- **Purpose:** fixed axle for a support roller inside a crawler's track; it also ties two side plates together.
- **Datum:** the roller's middle plane, symmetrical both ways.
- **Bearings:** two 6001 (12 × 28 × 8 mm), each from 29.5 to 37.5 mm out. Their inner rings must not turn or shift.
- **Spacers:** bore 12.2 mm, from 37.5 to 41.5 mm.
- **Side plates:** 6 mm thick, inner faces 41.5 mm out, each with a 6.6 mm hole on the axis. M6 × 16 screws enter from outside.
- **Roller bore:** 24 mm.
- **Load:** up to 210 N on one roller, when it carries a whole side of the machine.
- **Surroundings:** water and grit, no maintenance.
- **Quantity:** 1,200 a year.

The screws should clamp plate, spacer, inner ring and axle into one stack on each side. So the middle is 15 mm across and ends in shoulders 29.5 mm out, against which the rings seat. The ends stop at 41.2 mm, 0.3 mm short of the plates; if they touched first, the rings would stay loose. A gap of 0.1 mm would be too small: a standard 6001 ring may be up to 0.12 mm narrower than 8 mm, which puts the spacer's outer face at 41.38 mm, 0.02 mm below an axle end at 41.4 mm. Ends at 41.2 mm leave at least 0.18 mm for the tolerances of axle and spacer.

The bearing seats are 12.01 mm, a light press. Each end has an M6 thread 13 mm deep over a pilot hole of 16 mm. An M6 × 16 screw through a 6 mm plate reaches 9.7 mm into it.

Bending is small. 105 N at each bearing, 8 mm from the plate, gives 0.84 N m; on a 12 mm seat with a 6 mm hole that is 5 MPa. Rust and machining therefore choose the material: 303 stainless, which cuts freely at 1,200 a year. Both ends are turned and tapped.

CAD program (build123d, mm):

```python
"""Roller axle."""

from functools import cache
from build123d import *

TRACK_W = 75
BOGIE_IN = 41.5
B6001 = (12, 28, 8)
AXLE_D = 15
ROLLER_TAP = 13
ROLLER_PILOT = 16
SEAT = 0.01


def shape(plane, *corners):
    """A closed outline through (u, v) or (u, v, corner radius)."""
    with BuildSketch(plane) as sketch:
        Polygon(*[c[:2] for c in corners], align=None)
        for c in corners:
            if len(c) == 3 and c[2]:
                fillet(sketch.vertices().sort_by_distance((c[0], c[1], 0))[0], c[2])
    return sketch.sketch


def section(*corners):
    """Half section of a turned piece through (diameter, z) or (diameter, z, chamfer)."""
    spots, points = [Vector(c[0] / 2, c[1]) for c in corners], []
    for k, c in enumerate(corners):
        ends = (spots[k - 1], spots[(k + 1) % len(spots)]) if len(c) == 3 else ()
        points += [spots[k] + (e - spots[k]).normalized() * c[2] for e in ends] or [spots[k]]
    return shape(Plane.XZ, *[(p.X, p.Y) for p in points])


def both_ends(half):
    return section(*half, *[(c[0], -c[1], *c[2:]) for c in half[::-1]])


@cache
def make_roller_axle():
    seat, collar, end = B6001[0] + SEAT, TRACK_W / 2 - B6001[2], BOGIE_IN - 0.3  # short of the plates, even if a bearing ring is 0.12 narrow
    with BuildPart() as axle:
        revolve(both_ends([(AXLE_D, collar), (seat, collar), (seat, end, 0.5), (6, end), (6, end - ROLLER_TAP), (5, end - ROLLER_TAP), (5, end - ROLLER_PILOT), (0, end - ROLLER_PILOT)]), Axis.Z)  # M6 in each end
    return axle.part


result = make_roller_axle()
```
